The finger control in the handle of a garden blower vacuum: pushed up, it starts the motor; let go, it must drop back. All places are from the pivot's centre, level at rest.

- Pivot seats: 4.3 mm bores in both sides of the handle, ending 13.5 mm from the middle.
- Slot in the handle: 14.8 mm wide, rounded to 10.4 mm about the pivot in front, ending 54 mm behind. Litter must not get in through it at any point of the stroke.
- Switch plunger: 25 mm behind, tip 3 mm up. It switches within 1.6 mm and has 3 mm of travel.
- Return spring: 7 mm outside, 5.6 inside, 40 mm behind, from 6 mm below to 16 above. It pushes with 6 to 10 N.
- Stops: a 3.7 mm pin 57 behind and 4.6 below; and a rib 52 to 54 behind, which ends the stroke at 9°.
- At most 15 N at the finger.
- 150,000 pieces a year.

Everything here turns on 9° of swing. At 25 mm that lifts a point 3.9 mm. With a pad 1.5 mm high, the plunger starts 1.5 mm clear and ends pressed about 2.5 mm, safely past its switching point and short of its 3 mm limit.

The nose is round about the pivot, with a 10 mm radius, so its gap to the slot stays at 0.4 mm throughout the stroke. The blade is 14 mm wide, with the same 0.4 mm on each side.

The slot's rear end is shut by the blade's rear face. Where the blade passes the handle's wall, 6 to 9 mm below the pivot, the gap at its narrowest stays between 0.4 and 0.7 mm over the whole stroke. That sets the place of this face: 1 mm further forward, it would leave 1.4 to 1.7 mm, and litter could get in.

I mould it in glass-filled nylon, which is stiff and wears well at the 4 mm trunnions that are part of it. The mould parts through the pivot's plane. The blade is hollowed from above, out of sight, to 1.8 mm walls.

Ribs cross the hollow under the pad and under the spring. The spring's rib carries a 4 mm high spigot that keeps the coil in place. A lip at the rear end, inside the handle, meets both stops.

CAD program (CadQuery, mm):

```python
"""Trigger."""

import math
import cadquery as cq

DRAFT = 0.75
LEAN = math.tan(math.radians(DRAFT))
TRIGGER_W = 14
TRUNNION = 2
NOSE_R = 10
# the rear face, from (51, -20) to (54, -2.9), shuts the slot's rear end
TRIGGER = [(-NOSE_R - 0.1, 5), (-NOSE_R, -NOSE_R, NOSE_R), (22, -NOSE_R, 50), (51, -20, 3), (54, -2.9), (59, -2.5), (59.5, 5)]
PLUNGER_X = 25
PLUNGER_PAD = 1.5
SPRING_X = 40
SPRING_Y = -6
WALL = 1.8
DEPTH = 25


def drafted(d=0):
    """The blade's drafted sides, less a wall of d."""
    x0, x1 = -NOSE_R - 4, 65
    return (
        cq.Workplane("XZ", origin=((x0 + x1) / 2, 0, 0))
        .rect(x1 - x0 - 2 * d, TRIGGER_W - 2 * d)
        .extrude(DEPTH, taper=DRAFT)
    )


def rib(x0, x1, width, y):
    """A rib whose top is at y, and which grows downward."""
    height = DEPTH + y
    grow = 2 * height * LEAN
    return (
        cq.Workplane("XZ", origin=((x0 + x1) / 2, y, 0))
        .rect(x1 - x0, width)
        .workplane(offset=height)
        .rect(x1 - x0 + grow, width + grow)
        .loft(ruled=True)
    )


w = TRIGGER_W / 2

# the side profile, with its rounded corners
plate = cq.Workplane("XY", origin=(0, 0, -10)).polyline([p[:2] for p in TRIGGER]).close().extrude(20)
for x, y, *radius in TRIGGER:
    if radius:
        plate = plate.edges(cq.selectors.NearestToPointSelector((x, y, 0))).fillet(radius[0])

# the hollow, which leaves the ribs standing
hollow = (
    plate.faces(">Z").wires().toPending()
    .offset2D(-WALL)
    .extrude(-20, combine=False)
    .intersect(drafted(WALL))
    .cut(rib(PLUNGER_X - 1.2, PLUNGER_X + 1.2, TRIGGER_W, 0))
    .cut(rib(52, 65, TRIGGER_W, 0))
)
# the spring's seat and spigot
for width, top in [(TRIGGER_W, SPRING_Y), (4.8, SPRING_Y + 4)]:
    hollow = hollow.cut(rib(SPRING_X - 0.8, SPRING_X + 0.8, width, top))

trunnion = cq.Workplane("XY", origin=(0, 0, w - 1.7)).circle(TRUNNION).extrude(12.5 - (w - 1.7))

# presses the switch's plunger
pad = cq.Workplane("ZX", origin=(PLUNGER_X, 0, 0)).rect(6, 2.2).extrude(PLUNGER_PAD, taper=DRAFT)

result = (
    plate.intersect(drafted())
    .cut(hollow)
    .union(trunnion)
    .union(trunnion.mirror("XY"))
    .union(pad)
)
```
